This upright closes the right end of a sideboard and takes up to 500 N from its top down to the floor, indoors, with seasonal damp; 6,000 a year. Heights are from the floor and depths from the front of the case, which is 784 mm high and 407 mm deep. An 18 mm post covers its front edge, with dowels at heights 130, 400 and 690. The top has dowels at depths 80 and 345. An 18 mm base centred at height 99 has dowels at depths 110 and 315, and screws rising at 15 degrees at 60 and 365. A rear rail centred at depth 398 has dowels at heights 745 and 771, and a screw at 758 slanting 15 degrees forward. Dowels are 8 x 30 mm. A drawer runner's 4 mm screws bite 14 mm at depths 55 and 215, heights 648 and 678. Shelf pins, 5 mm, sit at depths 80 and 350, heights 293, 325 and 357. A lengthwise-grained plinth outside takes 4 mm screws from within at height 30, depths 40 and 367, the rear one with a 16 mm washer under its 8 mm head.

The dowels, pins and screws that end in the inner face need at most 15 mm of depth, so 18 mm edge-glued pine is enough without breaking through. The grain stands upright, to carry the load along it. The board is 389 mm wide, which fills the depth behind the post, and 784 mm high.

Dowel holes go 20 mm into its edges but only 12 mm into its face, which leaves 6 mm of wood behind them. Pilot holes for the slanting screws follow their 15 degrees.

The width changes by about 1.1% in a year, while the plinth's length hardly does. Over the 327 mm between the plinth's screws that is 3.6 mm. The front screw therefore has a close countersunk hole, and the rear one an 11 mm hole in which it can drift.

The long edges are rounded to 1.5 mm. The board is sawn and bored, and gets grey wax after the post is glued on.

The part in CadQuery (millimetres):

```python
"""Right side."""

import math
import cadquery as cq

DEPTH = 430
HEIGHT = 806
TOP_T = 22
OVERHANG = 20
T, EASE = 18, 1.5  # thickness of frame, doors, sides and shelf; radius of their long edges
PLY = 3  # back and drawer bottoms
CASE_H = HEIGHT - TOP_T
CASE_D = DEPTH - OVERHANG - PLY
SIDE_D = CASE_D - T
REAR_Y = CASE_D - T / 2
RAIL = 52
SILL_Z, DOOR_OPENING_H = 108, 434
DRAWER_OPENING_H = CASE_H - 2 * RAIL - DOOR_OPENING_H - SILL_Z
TOP_RAIL_Z = CASE_H - RAIL / 2
DOOR_Z = SILL_Z + DOOR_OPENING_H / 2
DRAWER_Z = CASE_H - RAIL - DRAWER_OPENING_H / 2
BASE_Z = SILL_Z - T / 2  # flush with the sill
PIN_ROWS = (-32, 0, 32)
PIN_Y = (80, 350)
HEEL_SCREWS = 30
DOWEL_D = 8
DOWEL_PITCH = 26
FACE_BORE = 12
END_BORE = 20
CLEAR_D, SINK_D, PILOT_D = 4.5, 8, 2.8
SHELF_PIN_D = 5
SHELF_PIN_HOLE = 10
SIDE_BITE = 14  # how far the runners' screws go into the side
POCKET_SLOPE = 15
POCKET_BITE = 15
POST_DOWEL_Z = (130, 400, 690)
TOP_DOWEL_Y = (80, 345)
BASE_DOWEL_Y = (110, 315)
BASE_SCREW_Y = (60, 365)
SIDE_PLINTH_SCREW_Z = 30
PLINTH_SCREW_IN, FLOAT_D = 40, 11  # a side plinth is fast at the front; its rear screw floats in a wide hole
RUNNER_SCREW_Y = (55, 215)  # across the side's grain, so close together and toward the front, where an open drawer bears
RIGHT, REAR, DOWN = (1, 0, 0), (0, 1, 0), (0, 0, -1)


def pair(pitch, middle=0):
    return middle - pitch / 2, middle + pitch / 2


def pocket_way(toward, face):
    """The way out of a pocket that opens in face, for a screw that runs toward the mate."""
    slope = math.radians(POCKET_SLOPE)
    return cq.Vector(face) * math.sin(slope) - cq.Vector(toward) * math.cos(slope)


def pocket_pilots(body, points, toward, face):
    way = pocket_way(toward, face)
    for p in points:
        # start clear of the face, which the sloping pilot meets at an angle
        start = cq.Workplane(cq.Plane(cq.Vector(p) + way * PILOT_D, normal=way))
        body = body.cut(start.circle(PILOT_D / 2).extrude(-(PILOT_D + POCKET_BITE + 0.5)))
    return body


front = cq.Workplane("XZ", origin=(0, T, 0))
top = cq.Workplane("XY", origin=(0, 0, CASE_H))
left = cq.Workplane("ZY", origin=(-T / 2, 0, 0))  # points are (z, y)

side = (
    cq.Workplane("XY", origin=(0, T, 0))
    .box(T, SIDE_D, CASE_H, centered=(True, False, False))
    .edges("|Z")
    .fillet(EASE)
)

# dowels in the front edge and the top end
side = side.copyWorkplane(front).pushPoints([(0, z) for z in POST_DOWEL_Z]).hole(DOWEL_D, END_BORE)
side = side.copyWorkplane(top).pushPoints([(0, y) for y in TOP_DOWEL_Y]).hole(DOWEL_D, END_BORE)

# dowels, shelf pins and runner screws in the inner face
side = (
    side.copyWorkplane(left)
    .pushPoints([(BASE_Z, y) for y in BASE_DOWEL_Y])
    .hole(DOWEL_D, FACE_BORE)
    .pushPoints([(z, REAR_Y) for z in pair(DOWEL_PITCH, TOP_RAIL_Z)])
    .hole(DOWEL_D, FACE_BORE)
    .pushPoints([(DOOR_Z + z, y) for y in PIN_Y for z in PIN_ROWS])
    .hole(SHELF_PIN_D, SHELF_PIN_HOLE)
    .pushPoints([(z, y) for y in RUNNER_SCREW_Y for z in pair(HEEL_SCREWS, DRAWER_Z)])
    .hole(PILOT_D, SIDE_BITE + 0.5)
)

side = pocket_pilots(side, [(-T / 2, y, BASE_Z) for y in BASE_SCREW_Y], RIGHT, DOWN)
side = pocket_pilots(side, [(-T / 2, REAR_Y, TOP_RAIL_Z)], RIGHT, REAR)

# plinth screws
side = (
    side.copyWorkplane(left)
    .pushPoints([(SIDE_PLINTH_SCREW_Z, PLINTH_SCREW_IN)])
    .cskHole(CLEAR_D, SINK_D, 90, T)
    .pushPoints([(SIDE_PLINTH_SCREW_Z, CASE_D - PLINTH_SCREW_IN)])
    .hole(FLOAT_D, T)
)

result = side
```
